An electronics housing on a satellite wall needs its top closed. It is open over 330 × 180 mm, with a flat rim 5 mm wide that broadens at the rounded corners, so 340 × 190 mm outside. From the centre of the opening, M4 threads lie at ±164 and ±89 mm.

The housing holds about 3 litres of air, and all its sockets are sealed. During ascent the outside pressure falls to zero within minutes. Nothing is mounted on your part, and nothing inside touches it. It must come off for repair. Launch gives 20 g. Ten a year, two per satellite.

Trapped air is the real load. One bar on 0.33 × 0.18 m would lift with 5.9 kN, or 1.5 kN on each screw, and bow the plate. A 3 mm hole in the middle lets the air out, and that load never arises.

What remains is the part's own weight: 0.52 kg at 20 g is 103 N, shared by four screws. So a flat 3 mm plate of 6061-T6 is enough, cut by laser with all its holes in one pass and no bends.

It matches the rim at 340 × 190 mm. The four corner holes are 4.5 mm for M4, which leaves some play for the housing's threads. There is no gasket, since the vent hole makes one pointless.

CAD program (CadQuery, mm):

```python
"""Drive box lid."""

import cadquery as cq

VENT = 3
BOX = (340, 190, 56)
BOX_LID_T = 3
CLEAR = {3: 3.4, 4: 4.5, 5: 5.5, 6: 6.6, 8: 9}


def corners(x, y):
    return [(-x, -y), (x, -y), (x, y), (-x, y)]


BOX_LID_HOLES = corners(BOX[0] / 2 - 6, BOX[1] / 2 - 6)


def make_drive_box_lid():
    return (
        cq.Workplane("XY")
        .box(*BOX[:2], BOX_LID_T, centered=(True, True, False))
        .faces(">Z")
        .workplane(origin=(0, 0, BOX_LID_T))
        .pushPoints(BOX_LID_HOLES)
        .hole(CLEAR[4])
        .faces(">Z")
        .workplane(origin=(0, 0, BOX_LID_T))
        .hole(VENT)
    )


result = make_drive_box_lid()
```
